- Job: turns a rod's pull into oil pressure in a 72 mm bore. Oil is on the rod side, air behind.
- Datum: the piston's back face at rest, with a stop 1 mm behind it.
- Gland cap: flat face at 51 mm. If the oil is lost, the piston must land on it after 6 mm.
- Oil port: a widened ring in the bore starts at 26 mm. The seal may never reach it.
- Rod: 21.97 mm tip, 5 mm long; then 28 mm of M26 x 1.5, a 4 mm relief and a 5 mm cone up to 28 mm. A 6 x 40 slotted pin locks it, 19.5 mm from the tip.
- Seal and guide ring: stock sizes for a 72 mm bore.
- Load: 28.9 MPa, so 118 kN in the thread; 1.5 times that at proof.
- 600 a year.

To land after 6 mm the piston must be 45 mm long, but only its rim has to fill the bore. I make the rim 22 mm long and 71.8 mm across, and carry on with a 48 mm hub that holds the thread and meets the gland cap.

The U-cup's groove runs from 4.5 to 12.5 mm. After 6 mm of travel it ends at 18.5 mm, still 7.5 mm short of the port's ring. The guide ring sits on the oil side, where it is lubricated, and keeps steel off the bore.

The socket is blind, with a 6 mm floor, so oil can't leak along the thread and no further seal is needed. A 22 mm pilot bore centres the rod's tip. Rim, grooves, pilot and thread are turned in one chucking from C45 bar, so that the seal runs true to the rod. Two flats, 41 mm apart, take a spanner, and the pin's hole crosses the hub on the oil side of the seal.

CAD program (FreeCAD, mm):

```python
"""Piston."""

import FreeCAD as App
import Part
from FreeCAD import Vector

BORE, ROD_D = 72, 28  # their ring area turns 100 kN into 29 MPa
STROKE = 6  # until the hub lands on the gland cap, if the oil is lost
FLOAT = 1  # the piston floats this far off the blind cap, so that warm oil can swell without a reading
STUD_THREAD = (26, 1.5)
SOCKET_RELIEF = 3.15
RELIEF_CLEAR = 0.5  # an inside relief is this much larger than its thread
EDGE = 0.5  # broken edges
PIN_D = 6
BARREL_L = 104
BAND_D = 98
CAP_T = 19
SEAT = BARREL_L / 2 - CAP_T
PAD_H = 1
SPIGOT_L = 13
SEAL_W = 5
SEAL_GROOVE = 8
GUIDE_DEPTH, GUIDE_GROOVE = 1.55, 5.6  # ISO 10766 sizes
PISTON_SEAL_AT, PISTON_GUIDE_AT = 4.5, 14.5  # from the piston's back, so the guide ring runs in oil
PISTON_D, PISTON_L, HUB_D = 71.8, 22, 48
HUB_FLATS, HUB_FLAT_L = 41, 17  # for a 41 mm spanner
PILOT_D = 22
TIP_AT, SOCKET_AT, PISTON_PIN_AT, MOUTH_AT = 6, 10, 25.5, 40  # from the piston's back: floor, thread's end, pin, thread's start
PISTON_X, GLAND_X = -SEAT + PAD_H + FLOAT, SEAT - SPIGOT_L
PISTON_H = GLAND_X - STROKE - PISTON_X


def cylinder(d, z, length):
    """A plain cylinder that stands on z."""
    return Part.makeCylinder(d / 2, length, Vector(0, 0, z))


def annulus(bore, d, z, length):
    """A plain ring that stands on z: a groove, a relief or a washer."""
    return cylinder(d, z, length).cut(cylinder(bore, z, length))


def pin_hole(z):
    """Along x. It is drilled through the piston and the rod together, once the two are screwed home."""
    return Part.makeCylinder(PIN_D / 2, BAND_D, Vector(-BAND_D / 2, 0, z), Vector(1, 0, 0))


piston = cylinder(PISTON_D, 0, PISTON_L)
piston = piston.makeChamfer(EDGE, [e for e in piston.Edges if isinstance(e.Curve, Part.Circle)])
piston = piston.fuse(cylinder(HUB_D, PISTON_L, PISTON_H - PISTON_L))

# blind, so that it needs no seal
piston = piston.cut(cylinder(ROD_D, MOUTH_AT, PISTON_H - MOUTH_AT))
piston = piston.cut(cylinder(STUD_THREAD[0], SOCKET_AT, PISTON_H - SOCKET_AT))
piston = piston.cut(cylinder(PILOT_D, TIP_AT, PISTON_H - TIP_AT))
piston = piston.cut(cylinder(STUD_THREAD[0] + RELIEF_CLEAR, SOCKET_AT, SOCKET_RELIEF))

top_edges = [e for e in piston.Edges if e.BoundBox.ZMin > PISTON_H - EDGE]
piston = piston.makeChamfer(EDGE, top_edges)

piston = piston.cut(annulus(BORE - 2 * GUIDE_DEPTH, BORE, PISTON_GUIDE_AT, GUIDE_GROOVE))
piston = piston.cut(annulus(BORE - 2 * SEAL_W, BORE, PISTON_SEAL_AT, SEAL_GROOVE))

# spanner flats
for y in (HUB_FLATS / 2, -HUB_FLATS / 2 - HUB_D):
    corner = Vector(-HUB_D / 2, y, PISTON_H - HUB_FLAT_L)
    piston = piston.cut(Part.makeBox(HUB_D, HUB_D, HUB_FLAT_L, corner))

piston = piston.cut(pin_hole(PISTON_PIN_AT))  # on the oil side of the seal

result = piston.removeSplitter()
Part.show(result)
```
